Design the right wall of a locker 1,800 mm high and 450 mm deep. It carries four loaded trays and a top panel down to the floor.

Measure from the locker's front, the floor and this wall's outer face.

- Tray and top flanges lie against the inside, with 3.5 mm holes at 38, 115, 287 and 440 mm back. Their heights are 38, 471, 900, 1,329 and 1,786.7 mm.
- Tray fronts are 23.1 mm back, with holes 9.75 mm inboard at the same heights.
- A hollow front post laps the outside to 50 mm back; its inner leg is 19.8 mm inboard. Small things must not fall into it.
- The back panel laps the outside from 430 mm; its inner face is at 449.3 mm. Post and back also have holes at 10, 614 and 1,186 mm, and 6 mm bolt holes at 328 and 1,472 mm.
- Optional stands and sloping tops bolt on at 200 and 350 mm back, level with floor and top.
- Each tray carries 300 N. Flooring must not be cut.
- 4,000 a year.

Load runs down the plane of this wall, so thin sheet is enough: 0.7 mm DC01 steel, turret punched, folded twice on the brake and powder coated.

The front edge turns inward 19.5 mm. It ends 0.3 mm short of the line of the post's inner leg, which shuts off the hollow, and gives the tray fronts something to rivet to. Its front is 22.2 mm back, which leaves 0.2 mm for paint before the trays.

At the foot a 15 mm return spreads the load over the flooring instead of a 0.7 mm edge. The rear edge stays plain at 448 mm, 1.3 mm short of the back panel.

Rivet holes are 3.8 mm where a tray lies behind and takes the rivet's blind end, because the extra room absorbs folding scatter. Where this wall is the last sheet, at 10, 614 and 1,186 mm, they are 3.5 mm. Four 6 mm holes pass the joining bolts, and four of 5.5 mm serve a stand or sloping top.

CAD program (CadQuery, mm):

```python
"""Right side."""

import cadquery as cq

HEIGHT, WIDTH, DEPTH = 1800, 450, 450
FRAME_T, BODY_T = 0.9, 0.7  # frame and doors; body and shelves
BEND_R = 1  # inside every fold
BODY_NOTCH = BEND_R + BODY_T + 0.5
RIVET_HOLE, FLOAT_HOLE = 3.5, 3.8  # under a rivet's blind end; in the sheets over it, for folding scatter
COATS, FIT = 0.2, 0.4  # room for the powder between riveted sheets; with play, where the frame slides over the body
JOIN_HOLE = 6
SPARE_HOLE = 5.5  # for bolting on a sloping top or a stand
REBATE = 20
HEM_T = 3 * FRAME_T  # the stop's edge is hemmed, as arms brush past it
TRAY_FRONT = REBATE + HEM_T + FIT  # the shelves lie just behind the stops
RAIL_INSET = 2
DOORS = 4
PITCH = 429
DOOR_ZS = [HEIGHT / 2 + ((DOORS - 1) / 2 - i) * PITCH for i in range(DOORS)]
BODY_W = WIDTH - 2 * (FRAME_T + FIT)  # over the sides
BODY_H = HEIGHT - RAIL_INSET - FRAME_T - FIT
BACK_FLANGE = 20
SIDE_FRONT, SIDE_REAR = TRAY_FRONT - COATS - BODY_T, DEPTH - 2
SIDE_FLANGE, FOOT = 19.5, 15  # the side's front flange and its base return
TRAY_H = 20
FOOT_Z, FLOOR_Z, TOP_Z = 10, 38, BODY_H - TRAY_H / 2  # rivet lines
SHELF_ZS = [z - PITCH / 2 for z in DOOR_ZS[:-1]]
TRAY_ZS = [TOP_Z, *SHELF_ZS, FLOOR_Z]
SEAM_ZS = [FOOT_Z, SHELF_ZS[0] - PITCH / 3, SHELF_ZS[-1] + PITCH / 3]
JOIN_ZS = [SHELF_ZS[0] + PITCH / 3, SHELF_ZS[-1] - PITCH / 3]  # inside the top and bottom compartments
FRONT_Y, REAR_Y = 38, DEPTH - BACK_FLANGE / 2
TRAY_YS, SPARE_YS = (115, 287), (200, 350)
SIDE_RIVETS = [(y, z) for y in TRAY_YS for z in (TOP_Z, FLOOR_Z)] + [(TRAY_YS[1], SHELF_ZS[-1])]
NOSE_X = (BODY_W - SIDE_FLANGE) / 2  # rivets through the sides' front flanges


def folded(plane, t, flange, start, end):
    """Section of a sheet, t thick, that runs from end to start and there folds into a flange."""
    r = BEND_R + t
    return (
        plane.moveTo(0, end)
        .lineTo(0, start + r)
        .tangentArcPoint((-r, -r))
        .lineTo(-flange, start)
        .lineTo(-flange, start + t)
        .lineTo(-r, start + t)
        .tangentArcPoint((BEND_R, BEND_R))
        .lineTo(-t, end)
        .close()
    )


foot = folded(cq.Workplane("XZ", origin=(0, SIDE_REAR, 0)), BODY_T, FOOT, 0, BODY_H).extrude(
    SIDE_REAR - SIDE_FRONT - BODY_NOTCH
)
front = folded(cq.Workplane("XY", origin=(0, 0, BODY_NOTCH)), BODY_T, SIDE_FLANGE, SIDE_FRONT, SIDE_REAR).extrude(
    BODY_H - BODY_NOTCH
)
side = foot.union(front)

for d, points in (
    (FLOAT_HOLE, SIDE_RIVETS + [(y, z) for y in (FRONT_Y, REAR_Y) for z in TRAY_ZS]),
    (RIVET_HOLE, [(y, z) for y in (FRONT_Y, REAR_Y) for z in SEAM_ZS]),
    (JOIN_HOLE, [(y, z) for y in (FRONT_Y, REAR_Y) for z in JOIN_ZS]),
    (SPARE_HOLE, [(y, z) for y in SPARE_YS for z in (TOP_Z, FLOOR_Z)]),
):
    side = side.cut(cq.Workplane("YZ").pushPoints(points).circle(d / 2).extrude(BODY_T, both=True))

side = side.cut(
    cq.Workplane("XZ", origin=(0, SIDE_FRONT, 0))
    .pushPoints([(NOSE_X - BODY_W / 2, z) for z in TRAY_ZS])
    .circle(FLOAT_HOLE / 2)
    .extrude(-BODY_T)
)

result = side
```
